- Links a small servo to the control surface on the left half of a drone's V-tail.
- Both ends are held in linkage stoppers: barrels 4.5 mm in diameter with a 1.1 mm cross bore and a set screw. The barrels turn on pins, 38.8 mm apart with the surface at neutral, and the bores are in line.
- Neutral is set on the finished aircraft by sliding the rod in the stoppers, a millimetre or two.
- The servo stalls at 0.22 N m on a 17 mm arm, so the rod sees up to 14 N, push or pull. The arm swings 23° each way.
- Outdoors, with damp grass at times. 100 a year.

Because the bores are in line and the stoppers turn, the rod can be a straight wire with no bends to match. It is cut from hard stainless wire, 1 mm in diameter, which slides in the 1.1 mm bores and does not rust.

Buckling decides whether that is thick enough. Between pins 38.8 mm apart it holds about 61 N (π² × 190,000 × 0.049 / 38.8²), more than four times the 14 N at stall.

The length is 48 mm, about 4.5 past each pin. Some 2.2 mm then shows beyond each barrel, which is the room for setting neutral while the wire still fills both bores.

CAD program (build123d, mm):

```python
"""Tail pushrod left."""

import math
from build123d import *

CRANK = 17
WIRE = 1.0
WIRE_STEP = 2.6
WIRE_TAIL = 4.5
ARM = (10.8, 12.3)
STUB = 28
RUDDER_END = 246
RUDDER_Y = (917, 956)
TAIL_SERVO = (21, 879.5, 5)  # shaft: span, y, height of the lugs


def facing(origin, x_dir, z_dir):
    return Plane(origin, x_dir=x_dir, z_dir=z_dir).location


def hinge_line(x0, x1, ys, x, z):
    """A frame at x on a hinge that runs from x0 to x1: X along it, Y aft."""
    return Pos(x, ys[0] + (ys[1] - ys[0]) * (x - x0) / (x1 - x0), z) * Rot(0, 0, math.degrees(math.atan2(ys[1] - ys[0], x1 - x0)))


ARM_MID = sum(ARM) / 2
RUDDER_HORN_S, RUDDER_HORN = TAIL_SERVO[0] + CRANK - WIRE_STEP, TAIL_SERVO[2] + ARM_MID + WIRE_STEP
RUDDER = hinge_line(STUB, RUDDER_END, RUDDER_Y, RUDDER_HORN_S, 0)


def linkage(eyes, pins):
    """The places of a linkage's two stoppers, X along the pushrod and Z along their pins; the pushrod's place and its length."""
    a, b = (eye + Vector(pin) * WIRE_STEP for eye, pin in zip(eyes, pins))
    return [facing(eye, b - a, pin) for eye, pin in zip(eyes, pins)], facing(a, b - a, pins[0]) * Pos(-WIRE_TAIL, 0, 0), round((b - a).length + 2 * WIRE_TAIL)


RUDDER_EYES = Vector(TAIL_SERVO) + Vector(CRANK, 0, ARM_MID), RUDDER.position + Vector(0, 0, RUDDER_HORN)
RUDDER_STOPPERS, RUDDER_ROD_AT, RUDDER_ROD = linkage(RUDDER_EYES, ((0, 0, 1), (1, 0, 0)))
length = RUDDER_ROD

with BuildPart() as wire:
    with BuildSketch(Plane.YZ):
        Circle(WIRE / 2)
    extrude(amount=length)

result = wire.part
```
